A drone's propeller motor runs on two small ball bearings, and this piece holds their inner rings apart on the shaft.

- Shaft: 5.99 mm; the piece slides on by hand.
- The facing sides of the two inner rings are 13 mm apart. The rings are 10.2 mm across, and nothing else on the bearings may be touched.
- It turns inside a fixed 15 mm bore, at up to 5,670 rpm.
- An M3 screw in the shaft's end clamps rings and spacer together with up to 1.5 kN.
- A 30 N/mm spring preloads the bearings with 42 N. Errors in length change that preload, and faces out of square tilt the rings.
- 3,000 a year.

Length and squareness are what matter here, so it is turned. The first face, outside and bore come in one chucking. The parted end is then faced square, because a parting tool's face isn't good enough to seat a bearing ring.

The outside is 9 mm, which stays 0.6 mm inside the rings' edge all round and 3 mm clear of the fixed bore. The 6.1 mm bore slides over the shaft without guiding on it. That leaves 34 mm² of section, and 1,500 N / 34 mm² = 44 MPa, which 6061-T6 carries easily. Steel would only add weight.

A length error of 0.1 mm moves the preload by 3 N in 42, so ordinary turning tolerances will do for the length. They won't do for squareness: the two faces are held parallel within 0.01 mm, which across 9 mm tilts a ring by 0.06° at most. It is tumbled and left bare, since a coating would add to the length.

CAD program (OpenSCAD, mm):

```openscad
// Inner spacer.

$fn = 96;

BASE_SPIGOT = 2;
STATOR_Z = 8;
STATOR_STACK = 15;
BEARING_WIDE = 6;
BEARING_TOP = STATOR_Z + STATOR_STACK;
SHOULDER_UNDER = BEARING_WIDE - BASE_SPIGOT;
INNER_SPACER_D = 9;
INNER_SPACER_BORE = 6.1;
INNER_SPACER_LENGTH = BEARING_TOP - BEARING_WIDE - SHOULDER_UNDER;

module spacer() {
    linear_extrude(height = INNER_SPACER_LENGTH)
        difference() {
            circle(d = INNER_SPACER_D);
            circle(d = INNER_SPACER_BORE);
        }
}

spacer();
```
